- Holds a camera above a robot's gripper, looking along the fingers. 3,000 a year; pupils knock it.
- Datum: centre of a flat wrist face; x sideways, y up. The bracket lies on the rear of this face.
- Wrist: 2.4 mm holes on a 14 mm circle. Three M2 screws, at (±7, 0) and (0, −7), pass forward through it into the gripper.
- Camera: board 30 × 27 mm, M2 holes on a 24 mm square, 9 g, on threaded spacers 8 mm long and 3.2 mm across. A 9 × 5 mm socket at its back sends a 3 mm lead rearward.
- In front, the gripper and its screw heads reach up to y = 12.2.
- Behind, the forearm sweeps to within 5 mm of the face; M2 heads take 1.6 mm of that.
- The wrist is 36 mm wide inside. Mass here loads a weak elbow drive.

Everything mates in one plane, so a flat plate does the job without folds. It is laser-cut from 1.21 mm 5052 and anodised; thin sheet is enough for a 9 g camera and saves mass at the end of the arm. With the screw heads it leaves 2.2 mm to the sweeping forearm.

The camera's centre is at y = 28.3. Its board then starts at 14.8, 2.6 mm above the gripper's highest screw head.

The plate is 24 mm wide at the wrist and passes easily between the wrist's cheeks. Rounded lobes of 3.3 mm radius surround the four camera holes, which lie on its edges, and 7 mm fillets blend them in so that a knock finds no sharp corner to start a crack.

A 17 mm opening behind the camera lets the lead run straight back and leaves 3.5 mm of metal at the sides. The wrist's full hole pattern is repeated, though three screws are used.

The model, in CadQuery:

```python
"""Camera bracket. Its rear is on z = 0; its front, on z = 1.21, lies against the wrist face."""

import math

import cadquery as cq

THIN_SHEET = 1.21
CLEAR = {2: 2.4, 2.5: 2.9, 3: 3.4, 4: 4.5}
HORN_PCD, CENTRE_HOLE = 14, 8  # the wrist's pattern: four holes round a centre hole; three take screws here
HORN_HOLES = [(HORN_PCD / 2, 0), (0, HORN_PCD / 2), (-HORN_PCD / 2, 0), (0, -HORN_PCD / 2)]
LINK_W = 20
CAMERA_Y = 28.3
CAMERA_PITCH = 24
BRACKET_LOBE, BRACKET_BLEND, BRACKET_HOLE = 3.3, 7, 17
CAMERA_HOLES = [(a * CAMERA_PITCH / 2, CAMERA_Y + b * CAMERA_PITCH / 2) for a in (1, -1) for b in (1, -1)]

side = CAMERA_PITCH / 2
corner = 4
low, top = CAMERA_Y - side, CAMERA_Y + side

# Each blend meets the straight edge at `reach` from the lobe's centre, and the lobe at (across, along) from it.
reach = math.sqrt((BRACKET_LOBE + BRACKET_BLEND) ** 2 - BRACKET_BLEND**2)
across = BRACKET_BLEND * BRACKET_LOBE / (BRACKET_LOBE + BRACKET_BLEND)
along = reach * BRACKET_LOBE / (BRACKET_LOBE + BRACKET_BLEND)

bracket = (
    cq.Workplane("XY")
    .moveTo(0, -LINK_W / 2)
    .lineTo(side - corner, -LINK_W / 2)
    .tangentArcPoint((side, -LINK_W / 2 + corner), relative=False)
    .lineTo(side, low - reach)
    .tangentArcPoint((side + across, low - along), relative=False)
    .tangentArcPoint((side + across, low + along), relative=False)
    .tangentArcPoint((side, low + reach), relative=False)
    .lineTo(side, top - reach)
    .tangentArcPoint((side + across, top - along), relative=False)
    .tangentArcPoint((side - along, top + across), relative=False)
    .tangentArcPoint((side - reach, top), relative=False)
    .lineTo(0, top)
    .mirrorY()
    .extrude(THIN_SHEET)
)

holes = (
    cq.Workplane("XY")
    .pushPoints([(0, CAMERA_Y)])
    .circle(BRACKET_HOLE / 2)
    .pushPoints(CAMERA_HOLES + HORN_HOLES)
    .circle(CLEAR[2] / 2)
    .pushPoints([(0, 0)])
    .circle(CENTRE_HOLE / 2)
    .extrude(THIN_SHEET)
)

result = bracket.cut(holes)
```
